This part is the side wall of a cattle headgate. It fills the space between an upright neck bar and the gate post, so that a head can't pass beside the bar.

Datum: the centre line of the bar's straight ends, at mid-height.
- The bar is 51 mm round. Between heights of ±350 mm it lies 50 mm outward, joined by 16° slants with 160 mm bend radii. The wall lies on the bar's race side.
- M12 pivot studs pass through 94.1 mm outward, at ±587.5 mm.
- Gate shut, the post's edge is up to 403 mm outward. Leave no more than 120 mm open.
- Room: 390 mm outward, 70 mm toward the race, floor 680 mm below.

An animal pushes forwards with 2.5 kN at mid-height. Outdoors, in dung and rain. The same part, turned over, serves both sides: 600 a year.

The wall must be tall, light and stiff against a forward push. I use 4 mm S355 sheet, laser cut, bent twice on the brake and galvanised once it is welded to the bar.

It is 300 mm wide, which leaves 103 mm at the post in the worst case, and 1,280 mm high, which leaves 52.5 mm of sheet beyond each stud centre.

A flat sheet would bend easily along its height. Two 18° bends step the outer part 18 mm toward the race, which makes the section about fifty times stiffer than the flat sheet. The inside radius is 5 mm, more than the sheet's thickness. The first bend starts 132 mm out, clear of the stud holes.

The inner edge follows the bar's centre line, so one seam can run along the tube. The 12.5 mm stud holes are drilled in a jig after welding, because the two pivots must line up.

The part in FreeCAD (millimetres):

```python
"""Panel. x = 0 is its back face, 25.5 mm from the bar's centre line toward the race, which is at -x; y is outward, z is up."""

import math
import FreeCAD as App
import Part
from FreeCAD import Vector

MAIN = 90
MAIN_Y = 480
PIVOT_Y = MAIN_Y + MAIN / 2
LOWER_Z = 492
UPPER_Z = 1667
ARM = 400
ARM_OPEN = 4
STUD_HOLE = 12.5
BAR_D = 51
BAR_BEND_R = 160
BAR_Y = 403
BAR_SETBACK = 50
BAR_ANGLE = 16
BAR_SLOT = 700
PANEL_T, PANEL_H, PANEL_W, PANEL_BEND_R = 4, 1280, 300, 5
JOGGLE_AT, JOGGLE_RUN, JOGGLE_ANGLE = 132, 55, 18
PIN_PITCH = UPPER_Z - LOWER_Z
PIN_Y = PIVOT_Y - ARM * math.sin(math.radians(ARM_OPEN))
PIN_OFFSET = PIN_Y - BAR_Y


def neck_line(bottom, top):
    """Corners of the neck bar's centre line: outward, and up from the panel's middle."""
    knee = BAR_SLOT / 2 + BAR_SETBACK / math.tan(math.radians(BAR_ANGLE))
    return [(0, -bottom), (0, -knee), (BAR_SETBACK, -BAR_SLOT / 2), (BAR_SETBACK, BAR_SLOT / 2), (0, knee), (0, top)]


def prism(points, direction):
    """The closed polygon through the points, extruded."""
    return Part.Face(Part.makePolygon(points + points[:1])).extrude(direction)


def rounded(shape, middles, radius):
    """The shape with a fillet on the edges that have these midpoints."""
    edges = [e for e in shape.Edges if any(e.CenterOfMass.distanceToPoint(m) < 0.01 for m in middles)]
    return shape.makeFillet(radius, edges)


def joggled(thickness, height):
    """The joggled panel, from its back face toward the race."""
    step = JOGGLE_RUN * math.tan(math.radians(JOGGLE_ANGLE))
    lead = thickness * math.tan(math.radians(JOGGLE_ANGLE / 2))
    back = [(0, 0), (0, JOGGLE_AT), (-step, JOGGLE_AT + JOGGLE_RUN), (-step, PANEL_W)]
    front = [(x - thickness, y - shift) for (x, y), shift in zip(back, (0, lead, lead, 0))]
    body = prism([Vector(x, y, -height / 2) for x, y in back + front[::-1]], Vector(0, 0, height))
    for corners, radius in (((front[1], back[2]), PANEL_BEND_R), ((back[1], front[2]), PANEL_BEND_R + thickness)):
        body = rounded(body, [Vector(x, y, 0) for x, y in corners], radius)
    return body


line = neck_line(PANEL_H, PANEL_H)
outline = line + [(-BAR_D, PANEL_H), (-BAR_D, -PANEL_H)]
neck = prism([Vector(0, y, z) for y, z in outline], Vector(-PANEL_T, 0, 0))
neck = rounded(neck, [Vector(-PANEL_T / 2, y, z) for y, z in line[1:-1]], BAR_BEND_R)

stud_holes = [
    Part.makeCylinder(STUD_HOLE / 2, PANEL_T, Vector(0, PIN_OFFSET, z), Vector(-1, 0, 0))
    for z in (PIN_PITCH / 2, -PIN_PITCH / 2)
]

result = joggled(PANEL_T, PANEL_H).cut([neck] + stud_holes)
Part.show(result)
```
